- A small pivot ties a tilting ring to a fork, and passes the ring's thrust into it.
- Datum: the pivot's middle. Its axis is horizontal.
- Fork: two plastic cheeks, from 4.2 to 7.5 mm on either side of the datum, with 7.2 mm bores in line. The pivot rocks 16° each way in them.
- Ring: a 4 mm ground steel dowel crosses the pivot's axis squarely at the datum. It slides about 1 mm in the pivot and turns in it. It is glued into the ring once the pivot is in the fork.
- Thrust: 45 N, square to both the pivot and the dowel, reversing once a turn. The tilted ring also pushes along the pivot, with up to 45 N × tan 16° = 13 N.
- The pivot must go in sideways through the finished fork, stay there, and come out again for service.
- Greased, indoors. One a year.

It has to pass through both cheeks, so it can have a fixed head at one end at most. Without any, it needs no thicker bar and goes in from either side. It is a plain pin, 7 mm across, that runs with 0.2 mm of play in the bores. A clip at each end holds it against the 13 N along it, which is little for a steel clip, and comes off for service. The dowel still locks the pin then: the ring's shaft has to come out, and the ring with its dowel be drawn back, before the pin can leave the fork.

The clip grooves are 4 mm across and 0.75 mm wide, and begin 0.1 mm outside the cheeks. With 2 mm of metal beyond each, the pin is 20.7 mm long. The grooves lie outside the fork, so the thrust doesn't bend these thin necks.

A 4.1 mm cross bore in the middle lets the dowel slide and turn. It leaves 1.45 mm of wall on each side, and it has to slide on ground steel, so the pin is of C45, turned and then cross-drilled. The thrust bends it with 22.5 N × 5.85 mm = 132 N mm, only about 6 MPa.

The part in CadQuery (millimetres):

```python
"""Trunnion: the pivot between fork and tilting ring. Its middle is the origin, and its axis, horizontal in use, lies along z here. The ring's dowel slides through it along x."""

import cadquery as cq

GAP = 0.1  # from each cheek to its clip groove, and the dowel's play in the cross bore
CHAMFER = 0.4
JOURNAL = 7
GROOVE_D = 4
GROOVE_W = 0.75
TAIL_END = 2
WOBBLE_DOWEL = (4, 16)
FORK_OUTSIDE = 7.5
TRUNNION_GROOVE = FORK_OUTSIDE + GAP
TRUNNION_END = TRUNNION_GROOVE + GROOVE_W + TAIL_END
TRUNNION_BORE = WOBBLE_DOWEL[0] + GAP

blank = cq.Workplane("XY").cylinder(2 * TRUNNION_END, JOURNAL / 2).faces("|Z").edges().chamfer(CHAMFER)
for groove in (TRUNNION_GROOVE, -TRUNNION_GROOVE - GROOVE_W):
    ring = cq.Workplane("XY", origin=(0, 0, groove)).circle(JOURNAL).circle(GROOVE_D / 2).extrude(GROOVE_W)
    blank = blank.cut(ring)

bore = cq.Workplane("YZ").circle(TRUNNION_BORE / 2).extrude(JOURNAL, both=True)

result = blank.cut(bore)
```
